This shaft drives the two lifting chains at the top of a palletizer's column. Taking the middle between the chains as zero, each of two sprockets, bore 35 mm with a 10 mm keyway, fills the length from 15.5 to 65 mm on its own side, with its teeth centred at 20 mm. On one side a gearbox with a 35 mm hollow shaft and a 10 mm keyway follows from 65 to 205 mm; on the other a 35 mm ball bearing runs from 65 to 108 mm. The chains pull with 4.4 kN in all. Torque is 170 N·m in normal work and 560 N·m for a moment. We need 60 a year.

Every neighbour has a 35 mm bore, so the shaft is 34.98 mm along its length and slides into all of them. The one exception is a 44 mm collar in the middle, 31 mm long. Each sprocket butts against it, which sets the chains 40 mm apart without spacers.

With the gearbox and bearing centres as supports, bending at a sprocket is about 196 N·m. Counting only the 30 mm core left under a keyway, that is 74 MPa. The momentary torque gives 106 MPa of shear on the same core. C45 carries both, and mild steel would leave little margin.

The keyways are 5 mm deep: 100 mm long in the gearbox and 45 mm in each sprocket. At the peak a sprocket key sees 16 kN on 35 × 3 mm, or 152 MPa.

The shaft is turned from both ends. The three keyways lie in line, so they are milled in one clamping.

The part in build123d (millimetres):

```python
"""Head shaft."""

from functools import cache
from build123d import *

KEY_W = 10
KEY_H = 8
KEY_SUNK = 5
CHAIN_Y = 20
SPROCKET_W = 9
HUB_END = 65
SHAFT_D = 35
COLLAR_D = 44
PILLOW_W = 43
WORM_W = 140
WORM_Y = -HUB_END - WORM_W / 2
SHAFT_KEYS = ((WORM_Y, 100), (-41, 45), (41, 45))
CUT = Mode.SUBTRACT


def outline(*points):
    with BuildSketch() as sketch:
        with BuildLine():
            Polyline(*points, close=True)
        make_face()
    return sketch.sketch


def turned(*profile):
    """Revolves (radius, z) points about z."""
    revolve(Plane.XZ * outline(*profile), Axis.Z)


def key_section(length, width):
    with BuildSketch() as sketch:
        SlotOverall(length, width)
    return sketch.sketch


SHAFT_ENDS = (WORM_Y - WORM_W / 2, HUB_END + PILLOW_W + 2)


@cache
def make_head_shaft():
    """Along z; the keyways face +x."""
    (near, far), r, collar = SHAFT_ENDS, SHAFT_D / 2 - 0.01, CHAIN_Y - SPROCKET_W / 2
    with BuildPart() as part:
        turned((0, near), (r - 1, near), (r, near + 1), (r, -collar), (COLLAR_D / 2, -collar), (COLLAR_D / 2, collar), (r, collar), (r, far - 1), (r - 1, far), (0, far))
        for z, length in SHAFT_KEYS:
            extrude(Plane((SHAFT_D / 2 - KEY_SUNK, 0, z), (0, 0, 1), (1, 0, 0)) * key_section(length, KEY_W), KEY_H, mode=CUT)
    return part.part


result = make_head_shaft()
```
